Between a robot's chest and its left shoulder cap a gap shows the metal link that turns the arm. Design the fairing that fills it and moves with this link. The datum is the point where the shoulder's two axes cross: pitch runs across the body, roll fore and aft.

The link's plate stands 57 to 67 mm inboard. It is rounded about the pitch axis with 28 mm radius and runs back from there to a second plate, 40 mm behind the datum. An M3 thread in its front edge, 61.5 mm inboard, points forward. The chest's round opening, 122 mm wide, surrounds the pitch axis about 59 mm inboard, and the arm pitches through 150°. The shoulder cap swings about the roll axis, from 5° in to 90° out, within a radius of 53 mm. No load but knocks; in the robot's colour; 100 a year.

The fairing turns in the chest's opening, so its outside is round about the pitch axis, and the gap stays the same at every arm angle. It flares like a trumpet, from 42 mm radius at the chest toward 51 mm at the cap, and leaves about 15 mm to the opening's edge.

On the other side the cap swings about the roll axis. A hollow of 55 mm radius about that axis clears it by 2 mm, and the underside is cut away where the arm comes in. What remains is a collar that reaches out over the top of the shoulder.

A slot, open to the rear, lets it slide onto the link's plate from the front, with 0.3 mm on each side for the printed surface. One M3 screw, sunk into the front, holds it; the slot's flanks keep it from turning.

This shape, hollowed from three directions, would need a costly mould. At 100 a year it is printed in PA12, then filled, sanded and painted.

The part in CadQuery (millimetres):

```python
"""Left shoulder root."""

import math
import cadquery as cq

SHOULDER_X = 208
PRINT_PLAY = 0.3
CLEARANCE = {2: 2.4, 2.5: 2.9, 3: 3.4, 4: 4.5, 5: 5.5, 6: 6.6, 8: 9, 12: 13.5}
HEAD = {2: 3.8, 2.5: 4.5, 3: 5.5, 4: 7, 5: 8.5, 6: 10, 8: 13}  # ISO 4762, grade 12.9; every thread in metal takes threadlocker


def polar(r, degrees):
    return r * math.cos(math.radians(degrees)), r * math.sin(math.radians(degrees))


FLANGE = 5
MEDIUM_LENGTH, MEDIUM_PLATE = 34, 8
TORSO_HALF = 94
TORSO_SIDE = TORSO_HALF + MEDIUM_PLATE
SHOULDER_FACE = TORSO_SIDE + FLANGE + MEDIUM_LENGTH
ARM_PAD = 10
ROLL_FACE = 40
YOKE_ROOT, YOKE_R = SHOULDER_FACE - SHOULDER_X, 28
ROOT_SCREW = (YOKE_ROOT + 5.5, 0)
FAR = 240


def make_shoulder_root():
    """The neck of the shoulder cap, which stays with the yoke."""
    half = YOKE_R + PRINT_PLAY
    sections = [
        cq.Workplane("YZ", origin=(x, 0, 0)).circle(r).val()
        for x, r in ((YOKE_ROOT + 1, 42), (-56, 47), (-40, 50), (-16, 51))
    ]
    neck = cq.Workplane(obj=cq.Solid.makeLoft(sections))
    front = cq.Workplane("XY", origin=(0, ROLL_FACE - 1, 0)).box(
        2 * FAR, FAR, 2 * FAR, centered=(True, False, True)
    )
    slot = (
        cq.Workplane("YZ", origin=(YOKE_ROOT, 0, 0))
        .moveTo(60, -half)
        .lineTo(60, half)
        .lineTo(0, half)
        .threePointArc((-half, 0), (0, -half))
        .close()
        .extrude(-YOKE_ROOT)
    )
    bore = (
        cq.Workplane("YZ", origin=(YOKE_ROOT + ARM_PAD, 0, 0))
        .circle(76 / 2)
        .extrude(-YOKE_ROOT - ARM_PAD)
    )

    # The straight side runs from the corner (-56, -60) tangent to the circle
    touch = math.degrees(math.atan2(-60, -56) - math.acos(55 / math.hypot(56, 60)))
    sweep_room = (
        cq.Workplane("XZ")
        .moveTo(-56, -60)
        .lineTo(55, -60)
        .lineTo(55, 0)
        .threePointArc((0, 55), polar(55, touch))
        .close()
        .extrude(FAR, both=True)
    )

    return (
        neck.cut(front)
        .cut(slot)
        .cut(bore)
        .cut(sweep_room)
        .copyWorkplane(cq.Workplane("XZ", origin=(0, -60, 0)))
        .pushPoints([ROOT_SCREW])
        .cboreHole(CLEARANCE[3], HEAD[3] + 1, 22, depth=40)
    )


result = make_shoulder_root()
```
